We need a deck that closes the top of a walking robot's frame and carries its electronics. Positions are in mm from its centre.

- Six limb mounts below, at 30°, 90° and so on: M2.5 screws 71 outward, ±7.5 sideways. Each brings 100 N in the deck's plane.
- Added equipment: 10 N.
- Cover on top: M3 screws from below at radius 82, every 60° from 0°; two 4 mm pegs at radius 75, at 0° and 120°.
- M2.5 posts: computer (−39 and 19, −49.5 and −0.5); control board (±38, 13 and 53); two modules (±56, −7.5 and 17.5).
- Fan, 40 mm square, at (−10, −25): bore 37.4, M3 screws 32 apart, blowing up.
- A lead in a 10 mm grommet at (−49, −17); its plug, 6 × 20, must pass. Another lead is tied down at (13, −57).
- Side panels' inner face: radius 88.
- Yearly need: 5.

Screws come from both sides, and there is little room for nuts under the boards. A plate thick enough to tap solves that: 3 mm of 6061-T6 gives an M2.5 screw more than six threads. It is laser-cut; the post and fan holes are then drilled and tapped in a jig.

The radius is 87.5 mm, which leaves 0.5 mm inside the side panels. The limb loads of 100 N run along the plate, where it is stiffest. The 10 N of equipment bends it, but even a strip 40 mm wide, spanning the 142 mm between opposite mounts, would see only 6 MPa and sag 0.1 mm.

The fan's 37.4 mm bore is cut straight through, so the plate does not choke it. The grommet hole is crossed by a 6.4 × 21 mm window, so the lead can be fitted with its plug already on. Peg holes are 4.6 mm, with 0.3 mm of play all round for a printed cover. Two 3 mm square holes leave a 5 mm web for the lead's tie.

The model, in FreeCAD:

```python
"""Upper plate."""

import math
import FreeCAD as App
import Part
from FreeCAD import Vector

YAW_CIRCLE = 102
LIMBS = {"arm": (270, -9, -35, 0), "front left": (330, -2, 38, 1), "rear left": (30, -7, 40, 0),
         "rear": (90, 0, 40, 1), "rear right": (150, -2, 40, 0), "front right": (210, 4, 40, -1)}
THREAD = 2.5
CLEAR = 2.9
CLEAR_M3 = 3.4
PRINT_PLAY = 0.3
LUG_HOLES = [(31, -7.5), (31, 7.5)]
TIE_WEB, TIE_SLOT = 5, 3
DECK_TIE = (13, -57)
BODY_T = 3
UPPER_R = 87.5
BETWEEN_LEGS = range(0, 360, 60)
DOME_SCREW_R = 82
PEG_D, PEG_R, PEG_ANGLES = 4, 75, (0, 120)  # the dome seats one way only
GROMMET_HOLE = 10
CONTROL_AT = (0, 33)
CONTROL_HOLES = [(x, y) for x in (-38, 38) for y in (-20, 20)]
COMPUTER_AT = (0, -25)
COMPUTER_HOLES = [(x, y) for x in (-39, 19) for y in (-24.5, 24.5)]
MODULE_HOLES = [(0, -12.5), (0, 12.5)]
RADIO_AT, IMU_AT = (56, 5), (-56, 5)
LINK_HOLE, LINK_PLUG_WAY = (-49, -17), (6.4, 21)
FAN_AT = (-10, -25)
FAN_BORE = 37.4
FAN_HOLES = [(x, y) for x in (-16, 16) for y in (-16, 16)]
Z_AXIS = Vector(0, 0, 1)


def polar(radius, angle):
    return radius * math.cos(math.radians(angle)), radius * math.sin(math.radians(angle))


def pin(at, radius):
    return Part.makeCylinder(radius, BODY_T, Vector(at[0], at[1], 0))


def block(at, length, width):
    return Part.makeBox(length, width, BODY_T, Vector(at[0] - length / 2, at[1] - width / 2, 0))


YAW_PLACES = [App.Placement(Vector(*polar(YAW_CIRCLE, limb[0]), 0), App.Rotation(Z_AXIS, limb[0] + 180))
              for limb in LIMBS.values()]
LUG_SCREWS = [place.multVec(Vector(x, y, 0)) for place in YAW_PLACES for x, y in LUG_HOLES]
DOME_SCREWS = [polar(DOME_SCREW_R, angle) for angle in BETWEEN_LEGS]
PEGS = [polar(PEG_R, angle) for angle in PEG_ANGLES]
DECK = {"Computer": (COMPUTER_AT, COMPUTER_HOLES), "Control board": (CONTROL_AT, CONTROL_HOLES),
        "Radio module": (RADIO_AT, MODULE_HOLES), "Inertial sensor": (IMU_AT, MODULE_HOLES)}
DECK_HOLES = [(at[0] + x, at[1] + y) for at, holes in DECK.values() for x, y in holes]
FAN_SCREWS = [(FAN_AT[0] + x, FAN_AT[1] + y) for x, y in FAN_HOLES]

cuts = [pin(at, CLEAR / 2) for at in LUG_SCREWS]
cuts += [pin(at, CLEAR_M3 / 2) for at in DOME_SCREWS]

plug_way = block(LINK_HOLE, *LINK_PLUG_WAY)  # passes a seven-pole XH plug
upright = [e for e in plug_way.Edges if abs(e.CenterOfMass.z - BODY_T / 2) < 1e-6]
plug_way = plug_way.makeFillet(1, upright)
# the cylinder's seam is turned into the plug way
grommet = pin(LINK_HOLE, GROMMET_HOLE / 2)
grommet.rotate(Vector(*LINK_HOLE, 0), Z_AXIS, 90)
cuts.append(grommet.fuse(plug_way).removeSplitter())

for side in (-1, 1):
    at = (DECK_TIE[0] + side * (TIE_WEB + TIE_SLOT) / 2, DECK_TIE[1])
    cuts.append(block(at, TIE_SLOT, TIE_SLOT))
cuts += [pin(at, PEG_D / 2 + PRINT_PLAY) for at in PEGS]
cuts.append(pin(FAN_AT, FAN_BORE / 2))
cuts += [pin(at, THREAD / 2) for at in DECK_HOLES]
cuts += [pin(at, 1.5) for at in FAN_SCREWS]

plate = Part.makeCylinder(UPPER_R, BODY_T)
result = plate.cut(cuts).removeSplitter()
Part.show(result)
```
